This outer cover closes the left half of a pool robot's top round the lid. Its styled surface is given.

Datum: x left from the middle plane, y rearward from the robot's centre, z up from the parking floor.

- Lower neighbours end along (y, z): (−283, 290), (−222, 253), (−159, 286), (−105, 303), (−62, 303), (−30, 286), (12, 283), (85, 303), (197, 320), (258, 336).
- Lid edge: x 113 at y −222, 163 from −45 to 60, 136 at 198.
- Cable tray: x up to 98, behind y 191.
- Rear trim: front edge at y 259.6, from z 276 to 398.
- Handle surround, from the front: x 126 at z 282, 79 at z 353.
- Deck posts: (226, −256), top z 326, holed for a 4.2 screw; (222, 228) and (140, 238), top z 378, open to screws from below.
- Deck wall at y −226: top z 334, up to x 72. Ribs at x 107 to 125: top z 333. The lid's hinge moves between; there, from x 76.5 to 91.5, the lid reaches forward to y −226.
- Trapped air must escape as the robot sinks.
- Sun, chlorine, knocks.
- 2,500 a year.

ASA keeps its colour and toughness in sun, and moulding is the practical way to a doubly curved cover with this many edges. The skin is 3 mm thick.

Only one screw shows. At the front a cup is sunk to the post at z 326, with a 3 mm floor under the screw's head. At the rear two 8.6 mm bosses hang down to the towers and take screws from below.

The strip behind the handle is narrow and would sag under a hand, so two thin walls hang from it, to 0.2 mm above the deck's wall and 1.2 mm above its ribs, and land there under load. They leave the lid's hinge free between them.

Beside the hinge the lid's notch cuts into the strip. With a 14 mm round at the upper corner of the surround's opening, the strip would be only 4.6 mm wide there, tapering from 3 mm to nothing, and 1 N upward at its free end, 75 mm away, would give 75 / (4.6 × 3² / 24) ≈ 43 MPa, about ASA's yield. So the corner is rounded to 30 mm, which leaves over 9 mm of width. The 5 mm of it that keep the full 3 mm would by themselves bring the same pull down to 75 / (5 × 3² / 6) = 10 MPa. A pull of much over 4 N can still overstrain the strip, so the shell must not be lifted by it. The surround's designer is asked for the same 30 mm round, since a 14 mm one would run 2.6 mm into this shell.

Gaps are about 1 mm at the lid, which moves, and at the tray, and 0.6 mm at the handle surround. The edges at lid and tray lean 1° so that they leave the mould, whose halves meet at their upper rim. Where the halves slide shut on each other, along the steep part of the rear edge, it leans 3.2°. Six slits, 1.6 mm wide, near the front shoulder let air out, but not all of it. They reach only about z 395 and the lid's gap starts at about z 400, while the shoulder's inside rises to z 405, so up to 5 mm of air would stay under its crest. A seventh slit there, at x 210 from y 20 to 50, lets that out too.

The part in build123d (millimetres):

```python
"""Left top shell."""

import math
from functools import cache
from build123d import *

WALL, DRAFT, GAP, LID_GAP = 3, 1, 0.6, 1.1
SHUT_OFF = 3.2  # the lean of edges along which a mould's halves shut on each other
PILOT = {2.9: 2.3, 3.5: 2.8, 4.2: 3.3}  # cored holes for thread-forming screws
CLEAR = {2.9: 3.2, 3.5: 4, 4: 4.5, 4.2: 4.6, 5: 5.5, 6: 6.6}
BOSS_D = 8.6
COVER_WELLS, COVER_WELL_Z = [(x, -256) for x in (-226, 226)], 326
COVER_BOSSES, COVER_BOSS_Z = [(way * x, y) for way in (-1, 1) for x, y in ((222, 228), (140, 238))], 378
SKIN = [(-292, 225, 0, 104, 0, 60, 30), (-292, 255, 0, 104, 0, 60, 30), (-290.5, 285, 2, 104, 0, 60, 30), (-282, 314, 6, 104, 0, 60, 31),
        (-263, 343, 10, 106, 0, 60, 33), (-232, 367, 11, 112, 0, 60, 35), (-203, 380, 11, 120, 6, 58, 37), (-168, 391, 10, 136, 19, 56, 38),
        (-120, 400, 8, 154, 29, 52, 40), (-75, 405, 7, 163, 35, 50, 40), (-30, 407, 6, 166, 37, 48, 40), (15, 408, 6, 166, 38, 46, 40),
        (55, 408, 5, 164, 40, 44, 40), (85, 407.5, 5, 162, 39, 44, 40), (120, 406.5, 4, 157, 26, 44, 40), (155, 405, 3, 150, 11, 44, 40),
        (190, 403, 2, 140, 1, 44, 40), (230, 399.5, 0, 130, 0, 44, 40), (275, 395, 0, 130, 0, 44, 40)]
BODY_X, SHOULDER_X, BODY_REAR, BELT_Z, TAIL_KNEE = 264, 222, 258, 290, 368
SEAM = [(-310, BELT_Z, 0), (-283, BELT_Z, 10), (-222, 253, 0), (-159, 286, 200), (-105, 303, 90), (-62, 303, 40), (-30, 286, 40), (12, 283, 110),
        (85, 303, 300), (197, 320, 300), (BODY_REAR, 336, 0)]
HINGE_X = 84
HINGE_TAB = 7.5
LID_FRONT = -222
LID_EDGE = [(HINGE_X + way * HINGE_TAB, LID_FRONT - out, 0) for way, out in ((-1, 0), (-1, 4), (1, 4), (1, 0))] + [
    (113, LID_FRONT, 3), (113, -190, 30), (152, -130, 120), (163, -45, 200), (163, 60, 200), (152, 150, 150), (136, 198, 12)]
SURROUND = [(126, 282, 0), (104, 293, 12), (79, 353, 30)]  # the large round leaves the strip its width beside the lid's hinge
SLITS = [((227, -150), (227, -178)), ((227, -192), (227, -216)), ((227, -226), (227, -241)),
         ((176, -150), (171, -184)), ((169, -198), (164, -230)), ((162, -243), (159, -263)),
         ((210, 20), (210, 50))]  # the last one lies on the shoulder's crest
WELL_X = 98
WELL_Y = 191
HANDLE_BACK = -228
HANDLE_TAB_Z = 334
CUT = Mode.SUBTRACT
XZ = Plane((0, 0, 0), (1, 0, 0), (0, -1, 0))  # its z is -y
YZ = Plane.YZ


def tan(degrees):
    return math.tan(math.radians(degrees))


def outline(corners, inset=0):
    """A closed wire through corners (x, y, radius), moved inward by inset."""
    spots = [Vector(c[0], c[1]) for c in corners]
    hand = math.copysign(1, sum(a.cross(b).Z for a, b in zip(spots, spots[1:] + spots[:1])))
    ends = []
    for k, (spot, corner) in enumerate(zip(spots, corners)):
        a, b = (spot - spots[k - 1]).normalized(), (spots[(k + 1) % len(spots)] - spot).normalized()
        turn = math.atan2(a.cross(b).Z, a.dot(b))
        spot += Vector(-a.Y - b.Y, a.X + b.X) * (hand * inset / (1 + a.dot(b)))
        radius = max(corner[2] - inset * hand * math.copysign(1, turn), 0.4) if len(corner) > 2 and corner[2] else 0
        reach = radius * math.tan(abs(turn) / 2)
        ends.append((spot - a * reach, a, spot + b * reach, radius))
    edges = []
    for k, (start, way, end, radius) in enumerate(ends):
        edges.append(Edge.make_line(ends[k - 1][2], start))
        if radius:
            edges.append(Edge.make_tangent_arc(start, way, end))
    return Wire(edges)


def rect(x0, x1, y0, y1, radius=0):
    return [(x0, y0, radius), (x1, y0, radius), (x1, y1, radius), (x0, y1, radius)]


def both(half):
    """An outline from its +x half."""
    return half + [(-c[0], *c[1:]) for c in reversed(half)]


def stacked(levels, on=Plane.XY, ruled=True):
    """A loft through levels (corners, z, inset)."""
    return Solid.make_loft([on.location * Pos(0, 0, z) * outline(corners, inset) for corners, z, inset in levels], ruled)


def prism(corners, z0, z1, draft=0, inset=0, on=Plane.XY):
    """An extrusion from z0 to z1 that narrows by draft on its way."""
    if draft:
        return stacked([(corners, z0, inset), (corners, z1, inset + tan(draft) * abs(z1 - z0))], on)
    return Solid.extrude(Face(on.location * Pos(0, 0, z0) * outline(corners, inset)), on.z_dir * (z1 - z0))


def peg(d, z0, z1, draft=0, at=(0, 0), on=Plane.XY):
    """A round boss or hole of diameter d at z0 that narrows by draft toward z1."""
    foot, high = Plane(on.from_local_coords((*at, z0)), on.x_dir, on.z_dir * math.copysign(1, z1 - z0)), abs(z1 - z0)
    return Solid.make_cone(d / 2, d / 2 - tan(draft) * high, high, foot) if draft else Solid.make_cylinder(d / 2, high, foot)


def pegs(places, d, z0, z1, draft=0, on=Plane.XY):
    return [peg(d, z0, z1, draft, at, on) for at in places]


def ease(t):
    t = min(max(t, 0), 1)
    return t * t * (3 - 2 * t)


def relief(row, x):
    """How far the skin stands above the shoulder's crest line at x."""
    _, _, bed, bed_x, ridge, ridge_x, _ = row
    return ridge * ease((ridge_x + 70 - abs(x)) / 80) - bed * ease((bed_x + 36 - abs(x)) / 44)


def crest_line(x, wall, drop=0):
    """Points (y, z) from nose to tail at x, wall under the skin; drop is the share of the roll toward the side."""
    line = []
    for k, row in enumerate(SKIN):
        before, after = SKIN[max(k - 1, 0)], SKIN[min(k + 1, len(SKIN) - 1)]
        run = Vector(after[0] - before[0], after[1] - before[1])
        slope = math.hypot((relief(row, x + 1) - relief(row, x - 1)) / 2, (relief(after, x) - relief(before, x)) / run.length)
        out = relief(row, x) - wall * math.hypot(1, slope) - drop * (row[6] - wall)
        line.append((row[0] - run.Y / run.length * out, row[1] + run.X / run.length * out))
    return line


def side_view(line, x, lean=0):
    """The closed outline under a crest line."""
    spot = lambda y, z: Vector(x - lean * (z - BELT_Z), y, z)
    points, heel = [spot(y, z) for y, z in line], spot(line[-1][0], line[0][1])
    steps = [0.0]
    for a, b in zip(SKIN, SKIN[1:]):
        steps.append(steps[-1] + math.dist(a[:2], b[:2]))
    return Wire([Edge.make_spline(points, parameters=steps), Edge.make_line(points[-1], heel), Edge.make_line(heel, points[0])])


@cache
def skin(wall=0):
    """The body's outer shape, or what lies wall inside it."""
    stations = [(SHOULDER_X * k / 16, 0) for k in range(17)]
    stations += [(SHOULDER_X + (BODY_X - SHOULDER_X - wall) * math.sin(t), 1 - math.cos(t)) for t in (math.radians(a) for a in (18, 36, 54, 71, 87))]
    stations = [(-x, drop) for x, drop in stations[:0:-1]] + stations
    return Solid.make_loft([side_view(crest_line(x, wall, drop), x, tan(1.5) * x / BODY_X) for x, drop in stations])


def below_seam(lift=0):
    """All that lies under the top cover's lower edge."""
    return prism([(y, z + lift, r) for y, z, r in SEAM] + [(400, SEAM[-1][1] + lift), (400, 100), (SEAM[0][0], 100)], -400, 400, on=YZ)


def lid_plan(inset=0):
    return prism(both(LID_EDGE), 310, 470, DRAFT, inset - 90 * tan(DRAFT))


def surround_mask(inset=0, back=HANDLE_BACK + 1):
    """The handle's surround as seen from the front."""
    return prism(both(SURROUND), -back, 330, DRAFT, inset - tan(DRAFT) * (back + 271), XZ)


def well_mask(inset=0):
    return prism(rect(-WELL_X, WELL_X, WELL_Y - 20, 400), 330, 470, DRAFT, inset - 70 * tan(DRAFT))


def slit(a, b):
    along = Vector(*b) - Vector(*a)
    return Pos(*a) * Rot(0, 0, math.degrees(math.atan2(along.Y, along.X))) * prism(rect(0, along.length, -0.8, 0.8), 320, 410)


def cover_tail():
    """All that lies behind the top shells; their rear edge leans further where their flank is steep."""
    y, z = BODY_REAR + 0.8, TAIL_KNEE
    return prism([(y - tan(SHUT_OFF) * (z - 300), 300), (400, 300), (400, 470), (y + tan(DRAFT) * (470 - z), 470), (y, z)], -400, 400, on=YZ)


def surround_opening():
    return surround_mask(-GAP, HANDLE_BACK + 14)


def cover_openings():
    """What is cut from the skin to leave the left top shell."""
    other_side = prism(rect(-400, 0.1, -400, 400), 200, 470)  # the two shells meet behind the handle
    return [other_side, below_seam(GAP / 2), cover_tail(), lid_plan(-LID_GAP), well_mask(-GAP), surround_opening()]


@cache
def make_left_top_shell():
    well, bosses = COVER_WELLS[1], COVER_BOSSES[2:]
    with BuildPart() as shell:
        add(skin())
        add(skin(WALL).cut(peg(15, COVER_WELL_Z, 400, -DRAFT, well), *pegs(bosses, BOSS_D, COVER_BOSS_Z, 420, -DRAFT)), mode=CUT)
        for opening in cover_openings():
            add(opening, mode=CUT)
        for span in ((0.7, HINGE_X - HINGE_TAB - 4), (HINGE_X + HINGE_TAB + 4, 125)):  # hang from the strip behind the handle, just clear of the deck's wall and ribs
            add(prism(rect(*span, HANDLE_BACK + 2, HANDLE_BACK + 3.6), HANDLE_TAB_Z + 0.2, 380, -0.6) & skin(WALL / 2))
        add([peg(9.6, COVER_WELL_Z + WALL, 400, -DRAFT, well), *pegs(bosses, PILOT[4.2] + 0.1, COVER_BOSS_Z, COVER_BOSS_Z + 16, 0.55)], mode=CUT)
        add([peg(CLEAR[4.2], COVER_WELL_Z, COVER_WELL_Z + WALL, at=well), *(slit(a, b) for a, b in SLITS)], mode=CUT)  # the slits let the air out
    return shell.part


result = make_left_top_shell()
```
